A long 12B roller chain turns one of the lift shafts in a pallet shuttle. Its lower run is always the slack one. This part presses that run upward and takes out the slack as the chain wears.

- Datum: the chain's middle plane, and the underside of the lower run 20 mm in front of a 6 mm steel cross plate that it passes.
- The chain is 22.7 mm wide over its pins, with plates 16 mm high.
- The cross plate has an upright slot for M6 screws, 25 mm to one side of the chain's middle. Screw centres can lie from 2 below the run's underside to 61 above it.
- An inner wall stands 74 mm from the chain's middle, on the slot's side.
- A steel floor lies 14 mm below the run's underside. On the side away from the slot, the edge of a battery tray stands 16.6 mm from the chain's middle.
- The chain slides over the part at about 60 mm/s, 3 s at a time, with no drive load in this run.
- Dusty air, some chain grease.
- Quantity: 150 a year.

The chain is slack and slow here, so a plain sliding pad will do, without a wheel or bearing. PA12 slides well on steel plates and stands grease. At 150 a year, printing it from nylon powder needs no mould and allows pad and leg in one piece.

The pad is 30 mm wide, more than the chain's 22.7, and 40 long. Its top is curved to a 40 mm radius and falls about 5 mm to each end, so the links run on and off without catching an edge.

A leg 20 wide and 10 thick rises beside the chain, 3.6 mm clear of its pins, and lies flat on the cross plate. Two 6.6 mm holes, 18 mm apart, keep the pad from turning in the single slot. With that spacing the slot leaves 45 mm of upward travel. The leg is 36 mm high, so both screws have material around them.

CAD program (CadQuery, mm):

```python
"""Chain shoe. x = 0 is the chain's middle, y = 0 the cross plate's face, and z = 0 the pad's underside, 12 below the run's underside with the shoe at its lowest."""

import math
import cadquery as cq

SHOE_L, SHOE_W, SHOE_H, SHOE_R, SHOE_LEG = 40, 30, 12, 40, (20, 10, 36)  # the shoe takes up the long chain's slack run
SHOE_SCREWS = (10, 28)
CLEAR = {3: 3.4, 4: 4.5, 5: 5.5, 6: 6.6, 8: 9, 10: 11, 12: 13.5, 14: 15.5}

wide, thick, high = SHOE_LEG
end_high = SHOE_H - SHOE_R + math.sqrt(SHOE_R**2 - (SHOE_L / 2) ** 2)

pad = (
    cq.Workplane("YZ")
    .lineTo(0, end_high)
    .threePointArc((-SHOE_L / 2, SHOE_H), (-SHOE_L, end_high))
    .lineTo(-SHOE_L, 0)
    .close()
    .extrude(SHOE_W / 2, both=True)
)
leg = cq.Workplane("XY", origin=(-SHOE_W / 2 - wide, -thick, 0)).box(wide, thick, high, centered=False)
screws = (
    cq.Workplane("XZ")
    .pushPoints([(-(SHOE_W + wide) / 2, z) for z in SHOE_SCREWS])
    .circle(CLEAR[6] / 2)
    .extrude(thick)
)
shoe = pad.union(leg).cut(screws)

result = shoe
```
